Cover a window in the rear wall of a disinfection robot so that air can enter, and so that staff can take the cover off by hand to reach a drain tap. The window is 148 by 90 mm with 6 mm corners, centred 471 mm above the floor, in an ABS wall 3 mm thick. The wall is curved from top to bottom: its outside stands 187, 177 and 173 mm from the robot's middle at heights of 420, 452 and 494 mm, and leans in slightly above that. Fittings begin 11 mm behind the outer face. A blower draws up to 40 m³/h. The cover must stay put while driving, yet pull off with less than 25 N; 200 a year.

The wall's curve decides the process. Printed in PA12 powder, the door can follow it exactly and carry its own springs, with no tool and no loose fasteners. It is then painted.

The plate is 2 mm thick, 160 by 102 mm, and laps the window by 6 mm all round, save where fingers reach in at the top. Thirty-eight slots of 43 by 3.4 mm give about 5,550 mm², so 40 m³/h enters at only 2 m/s. The middle column is shorter, to leave room for a flared finger notch in the top edge.

Along each side, a bar stands on a root in its middle, and its two ends are free spring arms. Each arm is 2 mm thick and bends by 0.8 mm at a barb 20 mm from the root: strain is 1.5 × 2 × 0.8 / 20² = 0.6 %, safe for repeated use. The barbs' backs slope at 45 degrees, so they draw the door against the wall and let go at about 4 N each, 16 N in all. The bars reach 7.5 mm behind the wall's face.

The model, in CadQuery:

```python
"""Vent door."""

import math
import cadquery as cq

WALL = 3  # of the ABS wall round the window
DRAFT = 1.1  # of the robot's round wall below it, degrees
SEAT_R = 248
LOWER_RING_Z, UPPER_RING_Z = 79.5, 316.5
TOP_Z = 732
TOP_HALF = 165
CORNER_R = 40
SHOULDER_Z, BOX_Z, BOX_HALF = 326, 494, 173
SHOULDER = [  # height, half width over the faces, half width over the corners
    (338, 243, 244.5), (350, 234.5, 240.5), (366, 223, 237), (382, 211.5, 234.6), (398, 200, 233), (420, 187, 231.6), (452, 177, 230.2)]
DOOR_W, DOOR_H, DOOR_Z, DOOR_T, DOOR_LAP, DOOR_GAP, WINDOW_R = 160, 102, 471, 2, 6, 0.05, 6
VENT_W, VENT_H, VENT_PITCH, VENT_COLUMN, VENT_Z, VENT_ROWS = 43, 3.4, 6, 48, 432, (14, 10, 14)
GRIP_W, GRIP_H, GRIP_FLARE = 44, 18, 18  # the finger notch in the door's top edge; its sides lean by so many degrees
CATCH_ROOT, CATCH_W, CATCH_T, CATCH_DEEP, CATCH_SLIT, CATCH_BARB, CATCH_PLAY, CATCH_PRESS = 28, 8, 2, 7.5, 0.6, 0.8, 0.25, 0.15


def tan(degrees):
    return math.tan(math.radians(degrees))


def polar(r, degrees):
    return r * math.cos(math.radians(degrees)), r * math.sin(math.radians(degrees))


def corner_reach(half, r):
    return math.sqrt(2) * (half - r) + r


def corner_radius(half, reach):
    return (math.sqrt(2) * half - reach) / (math.sqrt(2) - 1)


def wall_r(z, ring_z=LOWER_RING_Z):
    """Radius of the robot's round, drafted wall at a height; at ring_z it is SEAT_R."""
    return SEAT_R - (z - ring_z) * tan(DRAFT)


def housing_at(z):
    """Half widths of the housing over its faces and over its corners, on smooth curves through the rows."""
    start = wall_r(SHOULDER_Z, UPPER_RING_Z)
    rows = [(SHOULDER_Z, start, start), *SHOULDER, (BOX_Z, BOX_HALF, corner_reach(BOX_HALF, CORNER_R)), (TOP_Z, TOP_HALF, corner_reach(TOP_HALF, CORNER_R))]
    k = max([0] + [n for n, row in enumerate(rows[:-1]) if row[0] <= z])
    h = rows[k + 1][0] - rows[k][0]
    t, sizes = (z - rows[k][0]) / h, []
    for i in (1, 2):
        rates = [(b[i] - a[i]) / (b[0] - a[0]) for a, b in zip(rows, rows[1:])]
        slopes = [-tan(8), *(2 * p * q / (p + q) for p, q in zip(rates, rates[1:-1])), rates[-1], rates[-1]]
        sizes.append((1 + 2 * t) * (1 - t) ** 2 * rows[k][i] + t * (1 - t) ** 2 * h * slopes[k] + t * t * (3 - 2 * t) * rows[k + 1][i] + t * t * (t - 1) * h * slopes[k + 1])
    return sizes


def housing_lean(z, azimuth=0):
    """Degrees by which the housing's wall leans in, where it faces that way."""
    def reach(at):
        half, corner = housing_at(at)
        r = corner_radius(half, corner)
        return r + sum(polar(half - r, azimuth))
    return math.degrees(math.atan(reach(z - 0.5) - reach(z + 0.5)))


def on_rear(z, off=0):
    """The y and z of a point at an offset from the housing's rear wall."""
    out, up = polar(off, housing_lean(z))
    return -housing_at(z)[0] - out, z + up


def door_section(low, high, back, front, x=0):
    """A strip that follows the housing's rear wall, between two offsets from it."""
    heights = [low + k * (high - low) / 18 for k in range(19)]
    inner, outer = ([on_rear(z, off) for z in heights] for off in (back, front))
    return (
        cq.Workplane("YZ", origin=(x, 0, 0))
        .spline(inner)
        .lineTo(*outer[-1])
        .spline(outer[-2::-1], includeCurrent=True)
        .close()
    )


edge, rib = DOOR_W / 2 - DOOR_LAP - CATCH_PLAY, DOOR_H / 2 - DOOR_LAP - WINDOW_R
top, grip_top = DOOR_Z + DOOR_H / 2, GRIP_W / 2 + GRIP_H * tan(GRIP_FLARE)

face = (
    cq.Workplane("XZ")
    .polyline([
        (-DOOR_W / 2, top - DOOR_H), (DOOR_W / 2, top - DOOR_H), (DOOR_W / 2, top),
        (grip_top, top), (GRIP_W / 2, top - GRIP_H), (-GRIP_W / 2, top - GRIP_H), (-grip_top, top),
        (-DOOR_W / 2, top)])
    .close()
    .extrude(SEAT_R)
    .edges("|Y exc (<X or >X)").fillet(3)
    .edges("|Y and (<X or >X)").fillet(4)
)
vents = (
    cq.Workplane("XZ")
    .pushPoints([(VENT_COLUMN * (c - 1), VENT_Z + VENT_PITCH * k) for c, rows in enumerate(VENT_ROWS) for k in range(rows)])
    .rect(VENT_W, VENT_H)
    .extrude(SEAT_R)
)
door = (
    door_section(DOOR_Z - DOOR_H / 2 - 3, DOOR_Z + DOOR_H / 2 + 3, DOOR_GAP, DOOR_GAP + DOOR_T)
    .extrude(DOOR_W, both=True)
    .intersect(face)
    .cut(vents)
)

for s in (-1, 1):  # a bar along each side of the window stands on a root in its middle; each end is a spring arm with a barb
    side = s * (edge - CATCH_T / 2)
    bar = door_section(DOOR_Z - rib, DOOR_Z + rib, -CATCH_DEEP, DOOR_GAP - CATCH_SLIT, side).extrude(CATCH_T / 2, both=True)
    root = door_section(DOOR_Z - CATCH_ROOT / 2, DOOR_Z + CATCH_ROOT / 2, -WALL, DOOR_GAP + DOOR_T / 2, side).extrude(CATCH_T / 2, both=True)
    door = door.union(bar).union(root)
    for z in (DOOR_Z - rib + CATCH_W / 2 + 1, DOOR_Z + rib - CATCH_W / 2 - 1):
        # its back face slopes at 45 degrees: it draws the door in, and lets go at 4 N
        tip, crest = edge + CATCH_PLAY + CATCH_BARB, CATCH_PRESS - WALL - CATCH_BARB
        outline = [(edge - 0.5, crest + tip - edge + 0.5), (tip, crest), (tip, crest - 0.5), (edge - 0.5, 0.3 - CATCH_DEEP)]
        down, back = polar(1, housing_lean(z))
        barb = (
            cq.Workplane(cq.Plane(origin=(0, *on_rear(z)), xDir=(1, 0, 0), normal=(0, -back, -down)))
            .polyline([(s * x, y) for x, y in outline])
            .close()
            .extrude(CATCH_W / 2, both=True)
        )
        door = door.union(barb)

result = door
```
